The underside of a desk charger for two small batteries, needed 800 times a year. It meets the upper shell at a flat seam, an oval of 97 × 110 mm, and may be at most 8 mm deep. From the oval's centre, four 2.9 mm tapping screws go up at (±25, 27) and (±20, −34) through a circuit board into the shell; their heads are 5.5 mm wide and 2.4 mm high and must not stand out. The board is 1.6 mm thick, and its top lies 0.1 mm above the seam. The shell's moulding leaves a small stub under its rim, in the middle of the +y end. Four glued feet lift the charger by 2 mm. Loads are a few newtons from pushing batteries in. The mould has no sliding cores.

At a few newtons stiffness comes easily, so this is a shallow ABS dish with a 2 mm floor and wall, 6 mm deep. Its sides slope in by 1.5 mm towards the table, which also frees it from the mould.

Four round wells do two jobs. From below they are 3 mm deep and about 6 mm wide, and hide the screw heads with 0.6 mm to spare. Their tops stand 4.5 mm above the underside and carry the board at the right height, so it needs no posts or screws of its own. Each well keeps about 1.5 mm of wall, near the rest of the dish.

A pocket in the rim, 7 mm wide, 1.2 mm deep inward and 0.6 mm down, takes the shell's stub, so nobody has to trim it flush. The base's own sprue stands in the middle of the underside, where the feet keep it off the table. All features open in the mould's direction.

The model, in build123d:

```python
"""Charger base. Four wells take the screws' heads and carry the board. The underside is on z = 0, and the seam on z = 6"""

import math
from build123d import *

DRAFT = 1
SHUT_OFF = 3
BOARD_T = 1.6
CHARGER = [(0, 48.5, 55), (10, 47, 54.5), (18, 44, 53.5), (27, 38, 51.5)]  # height above the seam, half width, half length
CHARGER_FULL = 2.25
CHARGER_WALL = 2
CHARGER_BASE_H = 6
CHARGER_SCREWS = [(25, 27), (-25, 27), (-20, -34), (20, -34)]
GATE_POCKET = (7, 1.2, 0.6)


def block(length, width, radius, low, high, taper=DRAFT):
    """A rounded block that has its size at high, and draft towards low."""
    with BuildPart() as part:
        with BuildSketch(Plane.XY.offset(high)):
            RectangleRounded(length, width, radius)
        extrude(amount=low - high, taper=taper)
    return part.part


UP = (Align.CENTER, Align.CENTER, Align.MIN)


def oval(half_x, half_y, z):
    turns = [math.radians(15 * k) for k in range(24)]
    with BuildSketch(Plane.XY.offset(z)) as sketch:
        with BuildLine():
            Spline(*((half_x * math.cos(t) / (size := (abs(math.cos(t)) ** CHARGER_FULL + abs(math.sin(t)) ** CHARGER_FULL) ** (1 / CHARGER_FULL)), half_y * math.sin(t) / size) for t in turns), periodic=True)
        make_face()
    return sketch.sketch


BOARD_TOP = 0.1
BOARD_SEAT, WELL_H = CHARGER_BASE_H + BOARD_TOP - BOARD_T, 3


def charger_dish(wall=0.0):
    _, x, y = CHARGER[0]
    with BuildPart() as dish:
        loft([oval(x - wall - 1.5 * (1 - wall / CHARGER_BASE_H), y - wall - 1.5 * (1 - wall / CHARGER_BASE_H), wall), oval(x - wall, y - wall, CHARGER_BASE_H)], ruled=True)
    return dish.part


def gate_pocket():
    width, reach, depth = GATE_POCKET
    return Pos(0, CHARGER[0][2]) * block(width, 2 * reach, 0.5, CHARGER_BASE_H - depth, CHARGER_BASE_H, SHUT_OFF)


with BuildPart() as base:
    add(charger_dish())
    add([charger_dish(CHARGER_WALL), gate_pocket()], mode=Mode.SUBTRACT)
    with Locations(*CHARGER_SCREWS):
        Cone(4.7, 4.5, BOARD_SEAT, align=UP)
        Cone(3.1, 3, WELL_H, align=UP, mode=Mode.SUBTRACT)
        Hole(1.6)

result = base.part
```
